This disc is the sliding half of a toy robot's shoulder clutch. It must hold a raised arm (0.053 N m) and slip at 0.10 to 0.18 N m when a child turns the arm. It is greased.

Zero is the root plane of the fixed ring's teeth, with distances outward along the spindle. The ring has twelve radial teeth, 2.4 mm wide at the root and 0.4 high, from 5 to 7.5 mm radius, in a recess 16.4 mm square. The spindle is 6.9 mm round with flats 5 mm apart at zero, narrows by 0.6° a side to 6.6 and 4.7 mm at the washer, and turns the disc. A washer closes it at 14.2 mm. Between disc and washer sits a spring, 11.8 mm outside and 9.4 inside, 12 mm long in place, pressing with 22 N.

If an arm is pulled away from the body, the ring, which is fixed in the arm, pushes the disc outward. The disc must come to a stop soon after the lift that a slip needs, so that the spring isn't crushed. Yearly need: 200,000.

The disc has to slide along the flats while they carry the torque, so I want low friction: acetal, injection moulded. The bore is 7.15 mm with flats 5.2 mm apart at the toothed face, and narrows as the spindle does, to 6.87 and 4.92 mm at the sleeve's end. That leaves it 0.2 mm free across the flats all the way.

The plate is 15.6 mm across, inside the ring's recess, and 2.2 mm thick, which leaves the spring its 12 mm. Twelve notches match the ring's teeth. They run out through the rim and start at 4.7 mm radius, so the teeth never bottom at their ends. The flanks rise 0.4 in 1.2 mm, about 18°, shallow enough to ride up under load.

A 9.25 mm sleeve stands inside the spring and guides it. It also lengthens the grip on the spindle. The sleeve ends 0.7 mm short of the washer: a slip lifts the disc 0.4 mm, which leaves 0.3 mm to spare. When the arm is pulled, ring and disc move out together, still in mesh, and after 0.7 mm the sleeve takes the pull straight to the washer.

The part in CadQuery (millimetres):

```python
"""Clutch disc. Z runs outward along the spindle; the root plane of the ring's teeth, the brief's zero, lies at Z = 4.3 (CLUTCH_FACE).
The sleeve meets the washer 0.3 beyond the lift that a slip needs: a pull on the arm then goes to the spindle, not into the spring."""

import math
import cadquery as cq

RIB_DRAFT = 0.6
DEEP = 40
CRANK_END = 18.5
SPINDLE = 7
SPINDLE_FLATS = 5
CLUTCH_FACE, CLUTCH_D, CLUTCH_T, CLUTCH_TEETH, TOOTH = 4.3, 15.6, 2.2, 12, (2.4, 0.4)  # shallow teeth, as the disc must slide on its flats under the torque
CLUTCH_SPRING_D, CLUTCH_WIRE = 11.8, 1.2


def tan(degrees):
    return math.tan(math.radians(degrees))


def peg(d, z0, z1, draft):
    """A round pin, d across at z0, narrowing toward z1 by draft."""
    height = z1 - z0
    return cq.Workplane(obj=cq.Solid.makeCone(d / 2, d / 2 - height * tan(draft), height, cq.Vector(0, 0, z0)))


def flatted(d, flats, z0, z1, draft):
    """A round shaft with two flats that face along Y."""
    height = z1 - z0
    inset = height * tan(draft)
    slab = (
        cq.Workplane("XY", origin=(0, 0, z0))
        .rect(2 * d, flats)
        .workplane(offset=height)
        .rect(2 * (d - inset), flats - 2 * inset)
        .loft(ruled=True)
    )
    return peg(d, z0, z1, draft).intersect(slab)


def clutch_tooth(r0, r1):
    wide, high = TOOTH
    return (
        cq.Workplane("YZ", origin=(r0, 0, CLUTCH_FACE))
        .polyline([(-wide / 2, 0), (wide / 2, 0), (0, high)])
        .close()
        .extrude(r1 - r0)
    )


CLUTCH_LIFT = TOOTH[1] + 0.3

sleeve = CLUTCH_SPRING_D - 2 * CLUTCH_WIRE - 0.15
disc = (
    cq.Workplane("XY", origin=(0, 0, CLUTCH_FACE))
    .circle(CLUTCH_D / 2)
    .extrude(CLUTCH_T)
    .union(peg(sleeve, CLUTCH_FACE + CLUTCH_T, CRANK_END - CLUTCH_LIFT, RIB_DRAFT))
    .cut(flatted(SPINDLE + 0.15, SPINDLE_FLATS + 0.2, CLUTCH_FACE, DEEP, RIB_DRAFT))
)

tooth = clutch_tooth(4.7, CLUTCH_D)
for k in range(CLUTCH_TEETH):
    disc = disc.cut(tooth.rotate((0, 0, 0), (0, 0, 1), 360 * k / CLUTCH_TEETH))

result = disc
```
